Near the top of a vibrating bowl, screws travel clockwise in single file along a narrow ledge. Some stand upright or ride on others. This part turns those off the ledge and lets the lying ones pass.

- Screws: 5 mm thick, 25 mm long, 3.3 g, with the centre of mass 11.6 mm from the blunt end.
- Datum: the bowl's wall, 104.5 mm inside radius, and the middle of the ledge's surface.
- The ledge reaches 5.5 mm inward from the wall. It leans 15° toward the wall and climbs at 4.4°.
- The part starts at the wall and leads inward at 20° to the wall's tangent. Its lower edge follows the climb, 6 mm above the datum surface.
- The bowl's rim is 19 mm above the ledge where the part starts.
- Wall and ledge are stainless 304, the ledge left bare here, and twist 0.2° each way at 100 Hz. After welding, the wall's inside is sprayed with 1 mm of polyurethane.
- 120 a year are needed.

A small straight blade is enough, because the forces come from screws of 3.3 g. It is laser-cut from 1.5 mm stainless 304, tumbled, and welded to the wall by one end. It stays bare, since a coating would change the gap under it, and is masked while the wall is sprayed.

**Length, 30 mm.** At 20° to the tangent, the face that the screws meet ends 7.9 mm from the wall, past the ledge's edge at 5.5 mm. A screw that follows the blade is therefore pushed right off.

**Height, 8 mm.** With its lower edge 6 mm up, the blade covers 6 to 14 mm above the ledge. A lying screw, 5 mm high, passes beneath. One that rides on another lies at about 5 to 10 mm and is caught. A standing screw has its centre of mass at 11.6 or 13.4 mm, depending on which end is down. Both lie within the blade's height, so it is pushed over the edge bodily.

The corners are rounded to 0.5 mm.

**The weld at the wall is dressed to a ramp.** The blade's end is cut square. With 0.3 mm of weld gap and 1.5 mm × cos 20° = 1.4 mm of thickness, its inner corner stands 1.7 mm off the steel. The lining hides 1 mm of that; with weld dressed flush with the wall, the other 0.7 mm would be a step that faces the coming screws, and one that rides on another could catch on it and jam. So the corner in front of this end is filled with weld before the wall is sprayed, and dressed to a ramp in line with the face that the screws meet, 1.7 mm / sin 20° = about 5 mm long. The weld must not reach below the blade's lower edge, where the lying screws pass. The ramp is masked together with the blade: 1 mm of lining on its underside would leave 6 − 1 = 5 mm, which gives a lying screw no play.

The part in build123d (millimetres):

```python
"""Screw wiper. One lying screw passes under it; it turns those that stand or ride off the ledge. Its weld is dressed to a ramp, from the wall to the face that the screws meet, y = -1.5.

x runs along the lower edge from the end at the wall, z points up. The origin lies 6 above the middle of the ledge's surface, and 0.3 off the wall."""

from build123d import *

HOME = Location()
BOWL_T = 1.5
BLADE_SIZE = (30, 8)


def outline(corners):
    """A sketch through corners (u, v) or (u, v, radius)."""
    turning = sum(a[0] * b[1] - a[1] * b[0] for a, b in zip(corners, [*corners[1:], corners[0]]))
    with BuildSketch() as sketch:
        Polygon(*(c[:2] for c in (corners if turning > 0 else corners[::-1])), align=None)
        for u, v, radius in (c for c in corners if len(c) == 3):
            fillet(sketch.vertices().sort_by_distance((u, v, 0))[0], radius)
    return sketch.sketch


def oblong(us, vs, radius=0):
    return outline([(u, v, radius) if radius else (u, v) for u, v in ((us[0], vs[0]), (us[1], vs[0]), (us[1], vs[1]), (us[0], vs[1]))])


def pad(sketch, axis, span, mode=Mode.ADD, at=HOME):
    """Extrudes a sketch over a span of the axis. Its u, v are y, z along "x"; x, z along "y"; x, y along "z"."""
    plane = {"x": Plane.YZ.offset(min(span)), "y": Plane.XZ.offset(-max(span)), "z": Plane.XY.offset(min(span))}[axis]
    place = at * plane.location
    extrude(place * sketch, amount=abs(span[1] - span[0]), dir=Plane(place).z_dir, mode=mode)


with BuildPart() as part:
    pad(oblong((0, BLADE_SIZE[0]), (0, BLADE_SIZE[1]), 0.5), "y", (-BOWL_T, 0))

result = part.part
```
